This is the base on which one end of a platform railing stands. The railing is welded to it, and the whole is bolted down as one.

Positions are along the platform's edge, from its middle:
- Two posts of 40 mm square tube, at 410 mm either way; the platform ends at 440 mm.
- Two M12 threads in the structure below, at 280 mm either way, reached through the floor and a 60 mm wide frame tube. Bolts go in from above.
- A push of 250 N outward on the top rail, 1,100 mm above the base, must not loosen or bend it.
- Don't stand out beyond the frame tube's width.

Painted steelwork, indoors. We need 24 a year.

The posts stand outside the bolts, so the base has to carry their tilting moment 130 mm inward, as twist. That calls for a thick bar, not sheet. I take S235 flat, 60 × 20 mm, sawn to 880 mm, the platform's full depth, with two 13.5 mm holes at the threads.

The push is worst right at one post, which then brings up to 250 N × 1.1 m = 275 N·m and twists the 60 × 20 section with about 43 MPa. That is little for S235. The same moment tries to roll the bar over its outer edge, 30 mm from the bolts: 275 / 0.03 = 9.2 kN, at worst all on the nearer M12 bolt. That is still light for the bolt.

The full 60 mm width is used because this lever is so short. The posts are welded straight on, and the sole is painted with the railing.

The part in build123d (millimetres):

```python
"""Railing sole."""

from functools import cache
from build123d import *

CLEAR = {3: 3.4, 4: 4.5, 5: 5.5, 6: 6.6, 8: 9, 10: 11, 12: 13.5, 16: 17.5}  # ISO 273 medium


def grid(us, vs):
    return [(u, v) for u in us for v in vs]


def both(size):
    return (-size, size)


PLATFORM = (2400, 880)
PLATFORM_BOLTS = both(280)
RAILING_FOOT = (130, 60, 20)
X, Y, Z, CUT = "X", "Y", "Z", Mode.SUBTRACT
ACROSS = {X: Plane.YZ, Y: Plane.XZ, Z: Plane.XY}
THROUGH, MIDDLE = 6000, [(0, 0)]


def span(size):
    return tuple(sorted(size)) if isinstance(size, tuple) else (-size / 2, size / 2)


def prism(sketch, axis, along, mode=Mode.ADD):
    low, high = span(along)
    plane = ACROSS[axis].offset(-high if axis == Y else low)
    extrude(plane * sketch, amount=high - low, dir=plane.z_dir, mode=mode)


def bar(x, y, z, mode=Mode.ADD):
    with Locations(tuple(sum(span(s)) / 2 for s in (x, y, z))):
        Box(*(span(s)[1] - span(s)[0] for s in (x, y, z)), mode=mode)


def rounds(d, axis, along, at=MIDDLE, mode=Mode.ADD):
    with BuildSketch(mode=Mode.PRIVATE) as shape:
        with Locations(*at):
            Circle(d / 2)
    prism(shape.sketch, axis, along, mode)


def holes(d, axis, at=MIDDLE, along=THROUGH):
    rounds(d, axis, along, at, CUT)


def clear(size, axis, at=MIDDLE, along=THROUGH):
    holes(CLEAR[size], axis, at, along)


@cache
def make_railing_sole():
    with BuildPart() as sole:
        bar(RAILING_FOOT[1], PLATFORM[1], (0, RAILING_FOOT[2]))
        clear(12, Z, grid([0], PLATFORM_BOLTS))
    return sole.part


result = make_railing_sole()
```
